- Job: a handhold at one side of a mobile robot, for an unsteady person. The same part, turned over, serves the other side.
- Clamp: a split block with a 22.25 mm bore that runs sideways. From the robot's middle plane it reaches 50.8 mm to each side, and both handholds enter it from their own ends.
- Two M6 clamp bolts cross the bore's axis from back to front, 18 and 38 mm from the middle plane.
- The hand end must lie about 300 mm ahead of the bore's axis, at the same height, with the gripping length some 140 mm from the middle plane.
- A shelf lies 19 mm above the bore's axis.
- A plug-in end cap needs 14 mm of straight, round bore.
- Load: 250 N straight down at the hand end.
- Indoors, handled all day. Four a year.

A lean at the hand end mostly twists the part where it leaves the clamp: 250 N x 315 mm = 79 N m. A round tube takes twist well and suits the hand. The bore fixes 22.2 mm outside; a 2.1 mm wall gives about 115 MPa at the clamp's mouth and through the first bend, and nominally at most about 140 where the clamp bolts cross it, against 205 MPa yield for 304. Stainless steel needs no coat that hands could wear through.

The tube is bent cold, with all bends at 45 mm radius, twice its diameter, so one bending die does. It runs out of the block, turns forward 140 mm from the middle, and turns inward by 36 degrees at the tip, so that the end doesn't catch on clothes or door frames. About 35 mm stays straight there, enough for the cap's plug.

Two 6.2 mm holes through both walls let the clamp bolts pin the tube if friction gives way. It starts 2 mm from the middle plane, so the pair never touch.

CAD program (build123d, mm):

```python
"""Rail. Forward is -y; x = 0 is the robot's middle plane, and the clamp bore's axis lies at y = 156.45, z = 0."""

import math
from build123d import *

PAN_Y = 112
COLUMN_D = 50.8
COLUMN_BACK = PAN_Y + COLUMN_D / 2
ANGLE_BOLTS = (-38, -18, 18, 38)
RAIL_D = 22.225
RAIL_WALL = 2.1
RAIL_X = 140
RAIL_BEND = 45
RAIL_KNEE = -118
RAIL_TURN = 36
RAIL_TIP = 50
RAIL_START = 2
BLOCK = 38.1
RAIL_Y = COLUMN_BACK + BLOCK / 2
CUT = Mode.SUBTRACT
X, Y, Z = Vector(1, 0, 0), Vector(0, 1, 0), Vector(0, 0, 1)


def polar(r, angle):
    return r * math.cos(math.radians(angle)), r * math.sin(math.radians(angle))


def at(point, way=Z, x=None):
    """A place whose z axis points along way."""
    return Plane(origin=tuple(point), x_dir=x, z_dir=way).location


def corners(points):
    """For each corner (x, y[, radius]) of a closed outline: its point, radius, the ways in and out, and the angle that it turns to the left."""
    spots = [Vector(p[0], p[1]) for p in points]
    for k, p in enumerate(points):
        a, b = (spots[k] - spots[k - 1]).normalized(), (spots[(k + 1) % len(spots)] - spots[k]).normalized()
        yield spots[k], p[2] if len(p) > 2 else 0, a, b, math.atan2(a.cross(b).Z, a.dot(b))


def outline(points):
    """A face of lines and arcs through corners (x, y[, radius])."""
    ends, edges = [], []
    for p, r, a, b, turn in corners(points):
        reach = r * math.tan(abs(turn) / 2)
        ends.append((p - a * reach, p + b * reach))
        if reach > 1e-6:
            edges.append(Edge.make_tangent_arc(ends[-1][0], a, ends[-1][1]))
    edges += [Edge.make_line(u[1], v[0]) for u, v in zip(ends, ends[1:] + ends[:1]) if (u[1] - v[0]).length > 1e-6]
    face = Face(Wire(edges))
    return face if face.normal_at().Z > 0 else -face


def turned(points):
    """The solid of revolution about z of corners (r, z[, radius])."""
    return Solid.revolve(Plane.XZ * outline(points), 360, Axis.Z)


def drilled(holes):
    """The rooms of holes, each a dict: at, along, d, depth; tap and tap_depth; countersink; ream. A thread is drawn at its major diameter."""
    rooms = []
    for h in holes:
        core = h.get("ream", h["d"]) / 2
        side = [(h["tap"] / 2, 0), (h["tap"] / 2, h["tap_depth"]), (core, h["tap_depth"])] if "tap" in h else [(core, 0)]
        if "countersink" in h:
            side = [(h["countersink"] / 2, 0), (core, h["countersink"] / 2 - core)]
        rooms.append(at(h["at"], h["along"]) * turned([(0, 0), *side, (core, h["depth"]), (0, h["depth"] + 0.6 * core)]))
    return rooms


def plain(start, way, d, deep, **more):
    return dict(at=tuple(start), along=tuple(way), d=d, depth=deep, **more)


RAIL_WAY = Vector(*polar(1, -90 - RAIL_TURN))
RAIL_END = Vector(RAIL_X, RAIL_KNEE) + RAIL_WAY * RAIL_TIP


def rail_holes():
    return [plain((x, RAIL_Y + RAIL_D / 2, 0), -Y, 6.2, RAIL_D + 1) for x in ANGLE_BOLTS if x > 0]


with BuildPart() as rail:
    with BuildLine() as path:
        FilletPolyline((RAIL_START, RAIL_Y), (RAIL_X, RAIL_Y), (RAIL_X, RAIL_KNEE), RAIL_END, radius=RAIL_BEND)
    with BuildSketch(Plane((RAIL_START, RAIL_Y, 0), z_dir=X)):
        Circle(RAIL_D / 2)
        Circle(RAIL_D / 2 - RAIL_WALL, mode=CUT)
    sweep(path=path.wire())
    add(drilled(rail_holes()), mode=CUT)

result = rail.part
```
